- Job: hold an 18 kg battery down in the base of a self-driving robot.
- Datum: a point on the battery's top, halfway between two upright chassis walls and 38 mm ahead of the battery's middle.
- The walls' inner faces stand 90 mm to each side. Each has two 5.5 mm holes, 22 mm above the battery and 13 mm before and behind the datum. Keys reach them only from outside the walls.
- A foam pad, 46 mm along the robot, 144 mm across and 5 mm thick, lies on the battery and should be squeezed to 3.5 mm.
- The part goes in from above, after the battery. There is 85 mm of headroom.
- Load: 350 N upward, from 2 g jolts over door sills.
- Indoor air, which the robot itself fogs with hydrogen peroxide to disinfect rooms.
- 150 a year.

The screws can only be turned from outside, so the threads must come with the clamp. I bend a U from mild steel with its ears upward and press M5 clinch nuts into 6.4 mm holes in them. It is 179.5 mm wide outside, which leaves 0.25 mm at each wall for lowering it in.

The underside lies 3.5 mm over the battery and so sets the pad's squeeze. A width of 50 mm covers the pad and gives both screws room. With 350 N spread over 144 mm of a 180 mm span, the bending moment is 9.5 N m. At 3 mm thick that gives 126 MPa against a yield of 235; at 2 mm it would be 284 and the strap would bend for good. The ears are 30 mm high, so that the nuts sit on flat metal clear of the bends. Laser cutting and two bends need no tool of their own. The peroxide fog slowly eats zinc plating, so I have it passivated and sealed; even on bare steel, rust would have to take 0.8 mm of the 3 before the strap yields.

The model, in build123d:

```python
"""Battery clamp, drawn where it sits in the robot: the origin is on the floor under the middle of the base, the front points to -x and z is up. The brief's datum lies at (-75, 0, 300)."""

import math
from build123d import *

SIDES = (-1, 1)
CLEARANCE = 61
PLATE, FLOOR_T = 3, 4
FLOOR_TOP = CLEARANCE + FLOOR_T
WALL_Y = 90
BATTERY_SIZE = (280, 164, 235)
BAY_FIT = 0.25
CLAMP_X, CLAMP_W, PAD_T, PAD_SQUEEZE = -75, 50, 5, 1.5
CLINCH = {3: (4.2, 6.3, 1.5), 4: (5.4, 7.9, 2), 5: (6.4, 8.7, 2), 6: (8.7, 11, 4)}  # self-clinching nuts: hole, body, height
CLAMP_SCREWS = [(CLAMP_X + a * 13, 322) for a in SIDES]
X, Y, Z = Vector(1, 0, 0), Vector(0, 1, 0), Vector(0, 0, 1)
CUT = Mode.SUBTRACT


def rounded_path(points, radii, closed=False):
    """Lines and arcs through the points; each corner is rounded by its radius."""
    stops, edges = [], []
    for k, (p, r) in enumerate(zip(points, radii)):
        if not r or not closed and k in (0, len(points) - 1):
            stops.append((p, None, p))
            continue
        back, on = (points[k - 1] - p).normalized(), (points[(k + 1) % len(points)] - p).normalized()
        half = math.radians(back.get_angle(on)) / 2
        stops.append((p + back * (r / math.tan(half)), p + (back + on).normalized() * (r / math.sin(half) - r), p + on * (r / math.tan(half))))
    for k, (a, mid, b) in enumerate(stops):
        if mid is not None:
            edges.append(Edge.make_three_point_arc(a, mid, b))
        ahead = stops[(k + 1) % len(stops)][0]
        if (closed or k + 1 < len(stops)) and (ahead - b).length > 1e-6:
            edges.append(Edge.make_line(b, ahead))
    return edges


def trace(*corners, closed=False):
    """A flat wire through corners (x, y) or (x, y, radius)."""
    return Wire(rounded_path([Vector(*c[:2]) for c in corners], [c[2] if len(c) > 2 else 0 for c in corners], closed))


def outline(*corners):
    """A flat face with those corners."""
    face = Face(trace(*corners, closed=True))
    return face if face.normal_at().Z > 0 else -face


def strip(t, *corners):
    """Section of a bent sheet. The corners lie on one face, the metal is to their left; a third number is the inside radius, else t."""
    points = [Vector(*c[:2]) for c in corners]
    lefts = [Z.cross(b - a).normalized() for a, b in zip(points, points[1:])]
    near, far = [], []
    for k, (p, c) in enumerate(zip(points, corners)):
        a, b = lefts[max(k - 1, 0)], lefts[min(k, len(lefts) - 1)]
        q, r, turn = p + (a + b) * (t / (1 + a.dot(b))), c[2] if len(c) > 2 else t, a.cross(b).Z
        radii = (0, 0) if abs(turn) < 1e-9 else (r + t, r) if turn > 0 else (r, r + t)
        near.append((p.X, p.Y, radii[0]))
        far.append((q.X, q.Y, radii[1]))
    return outline(*near, *far[::-1])


def along_x(face, x0, x1, mode=Mode.ADD):
    """Extrudes a face drawn in (y, z)."""
    extrude(Plane.YZ.offset(x0) * face, amount=x1 - x0, dir=X, mode=mode)


def rods(points, d, way, length, mode=Mode.ADD):
    """Cylinders that start at the points."""
    add([Solid.make_cylinder(d / 2, length, Plane(p, z_dir=way)) for p in points], mode=mode)


def holes(points, d, way, depth):
    rods(points, d, way, depth, CUT)


BATTERY_TOP = FLOOR_TOP + BATTERY_SIZE[2]

z, h = BATTERY_TOP + PAD_T - PAD_SQUEEZE, WALL_Y - BAY_FIT
with BuildPart() as clamp:
    along_x(strip(PLATE, (-h, z + 30), (-h, z), (h, z), (h, z + 30)), CLAMP_X - CLAMP_W / 2, CLAMP_X + CLAMP_W / 2)
    holes([(x, -WALL_Y, z) for x, z in CLAMP_SCREWS], CLINCH[5][0], Y, 2 * WALL_Y)

result = clamp.part
```
